Two ball screws lift a 3D printer's bed. This part ties one screw's nut to two guide bushes and carries its side of the bed.

Datum: screw axis, at the nut flange's seat; x along the side, y toward the bed, z up.

- Ball nut: body 28 mm, flange flats at y ±20, six M5 screws on a 38 mm circle at 0, 45, 135, 180, 225 and 315°.
- Bushes: 21 mm, at x ±120. Their 32 mm square flanges seat at z 6, each with four M4 screws on a 32 mm circle, on the diagonals.
- Bed: two M5 screws at x ±70, y 34, on spacers that stand at z 0.
- Home switch, at one side only: its lever is met at x −60.5, y −11.3, z −2.
- Load: 100 N at the bed's screws; up to 240 N per bush at the end stops.
- Cabinet wall: y −24.5. Air up to 70 °C.
- 800 a year; one pattern for both sides.

If the nut and the two bushes are not parallel, the lift binds. All three seats and their faces are therefore milled in one set-up, in one aluminium bar of 280 × 62 × 21 mm, which is cut down to 15 mm outside the pads.

- **Pads:** the bar is raised by 6 mm round each bush. This brings the flanges to their height and makes the bush seats 21 mm long, one full diameter, while the rest stays at 15 mm.
- **Thickness:** strength does not decide it. With 240 N at each bush, the section beside the nut's bore sees 240 × 120 / (34 × 15² / 6) = 23 MPa. The 15 mm serve the nut's seat and the threads.
- **Width:** the bar ends level with the nut's flats at y −20, 4.5 mm from the wall. Toward the bed it runs to y 42, past the bed's screws.
- **Switch:** a pocket 30 × 10 mm and 2 mm deep meets the lever. Both bars have it, so there is only one pattern.

The aluminium stays bare, so seats and threads keep their size.

The part in build123d (millimetres):

```python
"""Crossbar. The origin lies on the screw's axis in its top face; +y is toward the bed."""

import math
from build123d import *

SHEET = 1.5
LEAD_IN = 0.5  # chamfer at the mouth of a seat
HOME_T = 6.4  # case thickness
WIDTH = 620
OUT_Y = WIDTH / 2
IN_Y = OUT_Y - SHEET
SIDES = (-1, 1)  # right, left
Z_SWITCH_X = -92.5
Z_SWITCH_SPACER, SWITCH_POCKET = 10, (30, 10, 2)  # the lever meets the floor of a pocket in the crossbar
LIFT_X = -32
LIFT_Y = 284
ROD_SPAN = 240
BAR = (280, 62, 15)
BAR_OUTBOARD = 20
BAR_PAD = 6
BUSH_D = 21
BUSH_FLANGE = 32
BUSH_PCD = 32
NUT_D = 28
NUT_PCD = 38
NUT_ANGLES = (0, 45, 135, 180, 225, 315)
HANGER_SCREW_Y = 250
HANGER_SCREWS = 140
LOW = (Align.CENTER, Align.CENTER, Align.MIN)
CUT = Mode.SUBTRACT
UP = (0, 0, 1)
DOWN = (0, 0, -1)
REAR = (1, 0, 0)
LEFT = (0, 1, 0)


def at(x, y, z, way=UP, x_way=None):
    """A place whose z axis points along way."""
    return Location(Plane((x, y, z), x_dir=x_way or (LEFT if way[0] else REAR), z_dir=way))


def grid(a, b, middle=(0, 0)):
    """The corners of an a x b hole pattern; two holes if a or b is 0."""
    return sorted({(middle[0] + i * a / 2, middle[1] + j * b / 2) for i in SIDES for j in SIDES})


def circle_of(d, angles, middle=(0, 0)):
    return [(middle[0] + d / 2 * math.cos(math.radians(a)), middle[1] + d / 2 * math.sin(math.radians(a))) for a in angles]


def slab(xs, ys, zs, mode=Mode.ADD):
    """A box between two values on each axis."""
    with Locations((sum(xs) / 2, sum(ys) / 2, sum(zs) / 2)):
        Box(abs(xs[1] - xs[0]), abs(ys[1] - ys[0]), abs(zs[1] - zs[0]), mode=mode)


def boss(points, d, length, way=UP, mode=Mode.ADD):
    with Locations(*[at(*point, way) for point in points]):
        Cylinder(d / 2, length, align=LOW, mode=mode)


def drill(points, d, depth, way=DOWN):
    boss(points, d, depth, way, CUT)


def taper(points, d, depth, way=DOWN):
    """Cuts a cone that is d across at each point."""
    with Locations(*[at(*point, way) for point in points]):
        Cone(d / 2, 0, depth, align=LOW, mode=CUT)


def seat(points, d, depth, way=DOWN):
    """A bored or reamed hole with a lead-in."""
    drill(points, d, depth, way)
    taper(points, d + 2 * LEAD_IN, d / 2 + LEAD_IN, way)


SWITCH_POCKET_AT = (Z_SWITCH_X - LIFT_X, LIFT_Y - IN_Y + Z_SWITCH_SPACER + HOME_T / 2)

long, wide, thick = BAR
rods = grid(ROD_SPAN, 0)
with BuildPart() as bar:
    slab((-long / 2, long / 2), (-BAR_OUTBOARD, wide - BAR_OUTBOARD), (-thick, 0))
    fillet(bar.edges().filter_by(Axis.Z), 2)
    with BuildSketch(), Locations(*rods):
        RectangleRounded(BUSH_FLANGE + 2, BUSH_FLANGE + 2, 3)
    extrude(amount=BAR_PAD)
    seat([(0, 0, 0)], NUT_D, thick)  # ball nut 16, H7
    drill([(*point, 0) for point in circle_of(NUT_PCD, NUT_ANGLES)], 5, thick)
    seat([(*point, BAR_PAD) for point in rods], BUSH_D, thick + BAR_PAD)  # bush LM12, H7
    drill([(*point, BAR_PAD) for rod in rods for point in circle_of(BUSH_PCD, range(45, 360, 90), rod)], 4, 13)
    drill([(*point, 0) for point in grid(HANGER_SCREWS, 0, (0, LIFT_Y - HANGER_SCREW_Y))], 5, thick)
    with BuildSketch(), Locations(SWITCH_POCKET_AT):
        SlotOverall(*SWITCH_POCKET[:2])
    extrude(amount=-SWITCH_POCKET[2], mode=CUT)

result = bar.part
```
